In a small linear guide, a brass pinion in each ball cage rolls between two toothed strips, one in the fixed rail and one in the moving slide, so that the cage travels exactly half the stroke; this part is the strip, and 8,000 are needed a year, from tooling that must pay back over a few thousand guides. The pinion has 12 teeth of module 0.4, 20° pressure angle and +0.25 profile shift, is 5.8 mm across the tips, 4 mm across the roots and 1.3 mm wide, and its axis travels 40 mm, at most 21.4 mm from the strip's middle. The strip sits in a steel pocket 1.5 mm wide and 51.8 mm long with round ends, its floor 3.8 mm from the pinion's axis, and 3.5 mm balls travel in line with it; it resists only the cage's creep, in grease at 5 to 50 °C.

The teeth only stop a cage from creeping, so plastic is strong enough, and 8,000 a year pay for a small mould.  Acetal also slides well on brass.

Forty teeth at 1.257 mm pitch give 50.3 mm. That covers the pinion's 40 mm of rolling with at least 3.7 mm over at each end. Each end is half a tooth gap, so the pinion can roll on during assembly.

The tooth tips stand 2.1 mm from the pinion's axis, 0.35 mm clear of the passing balls. The gaps are 0.9 mm deep, which leaves 0.1 mm between tips and roots on both sides of the mesh, and 0.8 mm of solid back.

The strip is 1.4 mm thick in its 1.5 mm pocket. A bead along each side makes it 1.7 mm there, and is crushed as the strip is pressed in. The mould opens along the thickness, so neither teeth nor beads need a slide.

CAD program (build123d, mm):

```python
"""Rack. It ends in half a gap, so that the pinion rolls on. A bead along each side of its back is crushed as it goes into its pocket."""

from math import pi, radians, tan
from build123d import *

SLIP = 0.1
RELIEF_W = 1.5
RACK_BACK = 3.8
MODULE = 0.4
TEETH = 12
SHIFT = 0.25
PRESSURE = 20
RACK_TEETH = 40
BEAD_W, CRUSH = 0.4, 0.2
PINION_R, TOOTH_PITCH = MODULE * TEETH / 2, MODULE * pi
RACK_L = RACK_TEETH * TOOTH_PITCH
SUB = Mode.SUBTRACT

tip, depth = PINION_R + MODULE * (SHIFT - 1), 2.25 * MODULE
mouth = TOOTH_PITCH / 2 + 2 * MODULE * tan(radians(PRESSURE))
with BuildPart() as rack:
    with BuildSketch():
        with Locations((0, tip)):
            Rectangle(RACK_L, RACK_BACK - tip, align=(Align.CENTER, Align.MIN))
            with GridLocations(TOOTH_PITCH, 0, RACK_TEETH + 1, 1):
                Trapezoid(mouth, depth, 90 - PRESSURE, align=(Align.CENTER, Align.MIN), mode=SUB)
    extrude(amount=(RELIEF_W - SLIP) / 2, both=True)
    with Locations((0, RACK_BACK - BEAD_W, 0)):
        Box(RACK_L, BEAD_W, RELIEF_W + CRUSH)

result = rack.part
```
